- The removable end wall of a cabinet of electronics. It carries the mains inlet and lets cooling air through.
- Datum: y from the cabinet's middle, z from the floor.
- Two welded columns offer M4 threads at y = ±151, z = 230 and 660, up to 1.5 mm out of place sideways.
- Side panels end at y = ±160.5. Base plate top at z = 140, deck underside at z = 752. The columns' faces lie 1.2 mm inside the cabinet's outline.
- Mains inlet: body 27.6 mm wide and 47.6 high, centred at y = 0, z = 215, with M3 screws at y = ±20.
- An M4 earth stud is pressed in at y = 100, z = 260.
- About 170 W of heat inside at full load. A 12 mm test finger must not enter.
- One per cart, 300 carts a year.

A flat sheet does the whole job: every feature is a cut-out, so the laser makes it in one pass and nothing needs bending. DC01 of 1.2 mm fills the step between columns and outline, so the panel ends flush.

It measures 319 × 610 mm, which leaves a 1 mm gap all round. The screw holes are level slots of 4.5 × 7.5 mm, to follow columns that moved in welding.

The air passes 24 slots of 100 × 6 mm. They are too narrow for the test finger and open 142 cm² in all. Half lie round z = 330 and half round z = 600, so warm air can leave above while cool air enters below.

The inlet's opening is 28 × 48 mm with two 3.4 mm holes beside it. A 4 mm hole takes the earth stud.

The model, in FreeCAD:

```python
"""Inlet panel."""

import FreeCAD as App
import Part
from FreeCAD import Vector

DECK = 760  # floor to the deck's top
CLEAR = {2: 2.4, 2.5: 2.9, 3: 3.4, 4: 4.5, 5: 5.5, 6: 6.6, 8: 9}
CASTOR_HEIGHT = 128
CABINET = (560, 430)
DECK_T = 8
BASE_T = 12
COLUMN_Y = 160
PANEL_T = 1.2
PANEL_BOLT, PANEL_BOLT_Y, PANEL_BOLT_ZS, PANEL_GAP = 4, 9, (230, 660), 1
WELD_PLAY = 3  # the screw slots are so much longer than wide, for columns that moved in welding
VENT, VENT_PITCH, VENT_ROWS, VENT_ZS = (100, 6), 14, 6, (330, 600)
INLET, INLET_Z, INLET_HOLES = (28, 48), 215, 40  # IEC 60320 C14 with fuse, filter and switch
FLOOR_Z, UNDER_DECK = CASTOR_HEIGHT + BASE_T, DECK - DECK_T
STUD = 4
STUD_Z = 260
PANEL_STUD_Y = 100


def drill(places, d, depth):
    """A hole along -x from each place."""
    return [Part.makeCylinder(d / 2, depth, p, Vector(-1, 0, 0)) for p in places]


def slot(places, d, depth, play=WELD_PLAY):
    """A hole along -x from each place, drawn out along y by so much play."""
    holes = []
    r, h = d / 2, play / 2
    for p in places:
        a, b = p + Vector(0, -h, -r), p + Vector(0, h, -r)
        c, e = p + Vector(0, h, r), p + Vector(0, -h, r)
        outline = Part.Wire([
            Part.LineSegment(a, b).toShape(),
            Part.Arc(b, p + Vector(0, h + r, 0), c).toShape(),
            Part.LineSegment(c, e).toShape(),
            Part.Arc(e, p + Vector(0, -h - r, 0), a).toShape(),
        ])
        holes.append(Part.Face(outline).extrude(Vector(-depth, 0, 0)))
    return holes


def rounded_plate(z, width, height, radius):
    """A plate as thick as the panel, centred on y = 0 and z, with rounded corners."""
    corner = Vector(CABINET[0] / 2 - PANEL_T, -width / 2, z - height / 2)
    plate = Part.makeBox(PANEL_T, width, height, corner)
    return plate.makeFillet(radius, [e for e in plate.Edges if abs(e.Length - PANEL_T) < 1e-6])


PANEL_ZS = (FLOOR_Z + PANEL_GAP, UNDER_DECK - PANEL_GAP)
PANEL_STUD = Vector(CABINET[0] / 2, PANEL_STUD_Y, STUD_Z)


def panel_bolts(y):
    """On the cabinet's +x end, about its middle."""
    return [Vector(CABINET[0] / 2, y, z) for z in PANEL_BOLT_ZS]


DOOR_BOLTS = [*panel_bolts(COLUMN_Y - PANEL_BOLT_Y), *panel_bolts(PANEL_BOLT_Y - COLUMN_Y)]


def make_end_panel(inlet):
    x = CABINET[0] / 2
    panel = rounded_plate(sum(PANEL_ZS) / 2, 2 * COLUMN_Y - PANEL_GAP, PANEL_ZS[1] - PANEL_ZS[0], 2)
    vents = [
        Vector(x, side * (VENT[0] + 20) / 2, z + (row - (VENT_ROWS - 1) / 2) * VENT_PITCH)
        for z in VENT_ZS
        for side in (-1, 1)
        for row in range(VENT_ROWS)
    ]
    holes = slot(vents, VENT[1], PANEL_T, VENT[0] - VENT[1])
    if inlet:
        holes.append(rounded_plate(INLET_Z, *INLET, 1))
        holes += drill([Vector(x, side * INLET_HOLES / 2, INLET_Z) for side in (-1, 1)], CLEAR[3], PANEL_T)
    holes += slot(DOOR_BOLTS, CLEAR[PANEL_BOLT], PANEL_T)
    holes += drill([PANEL_STUD], STUD, PANEL_T)
    return panel.cut(holes)


result = make_end_panel(True)
Part.show(result)
```
